Customers hang their own trays and hose clips on the stand of our panel handling machine. We need a short arm for this beside the rear leg.

Take the leg's centreline as datum. The leg is slotted profile with 38.1 mm pitch; its side face is 76.2 mm wide. An angle bracket on that face presents a flat underside 482 mm above the floor, with two M8 screws pointing down, 19 mm in front of and 19 mm behind the datum and 19 mm out from the face. The customer's plate lies on top of the arm, held by two M8 screws 38.1 mm apart, centred 138 mm in front of the datum. It should be possible to shift it by 20 mm without drilling. Allow 50 N on it. Dry workshop; five a year.

An attachment that has to shift without drilling wants a slot, so this is a plain 240 mm length of 38.1 mm square 15-series profile in 6063-T6, sawn and otherwise untouched.

It lies against the leg's side and hangs under the bracket by two T-nuts in its top slot. The same slot takes the customer's plate. The piece reaches 200 mm in front of the leg's centre: the plate's forward screw is at 157 mm, which leaves room for its nut and the 20 mm of shift. Behind the centre it runs 40 mm, enough to cover the rear bracket screw and its nut.

With 50 N on the plate and the plate shifted 20 mm forward, the load is 177 mm in front of the bracket's rear screw. The front screw then pulls with 50 x 177 / 38.1 = 232 N, which is little for an M8 T-nut. A single cell is therefore enough.

The model, in CadQuery:

```python
"""Long stub. z = 0 is its front end, 200 mm in front of the leg's centreline; z runs to the rear and x points up."""

import cadquery as cq

M = 38.1
HALF = M / 2
SLOT_W, SLOT_LIP, SLOT_ROOM, SLOT_KNEE, SLOT_DEPTH = 8.2, 3.5, 21, 6.9, 12.3
PROFILE_R, CORE_D, CORNER_VOID, CORNER_IN = 3, 6.8, 5, 4.5
SLOT_FLOOR = SLOT_ROOM - 2 * (SLOT_DEPTH - SLOT_KNEE)

LENGTH = 240

# 15-series light section: a T-slot on each outer face, a core hole, and corner voids
half_slot = [(HALF + 1, SLOT_W / 2), (HALF - SLOT_LIP, SLOT_W / 2), (HALF - SLOT_LIP, SLOT_ROOM / 2),
             (HALF - SLOT_KNEE, SLOT_ROOM / 2), (HALF - SLOT_DEPTH, SLOT_FLOOR / 2)]
slot = (
    cq.Workplane("XY")
    .polyline(half_slot + [(u, -v) for u, v in reversed(half_slot)])
    .close()
    .extrude(LENGTH)
)

bar = cq.Workplane("XY").rect(M, M).extrude(LENGTH).edges("|Z").fillet(PROFILE_R)

for a in (0, 90, 180, 270):
    bar = bar.cut(slot.rotate((0, 0, 0), (0, 0, 1), a))

result = (
    bar
    .faces(">Z").workplane(origin=(0, 0, LENGTH))
    .hole(CORE_D)
    .faces(">Z").workplane(origin=(0, 0, LENGTH))
    .rarray(M - 2 * CORNER_IN, M - 2 * CORNER_IN, 2, 2)
    .hole(CORNER_VOID)
)
```
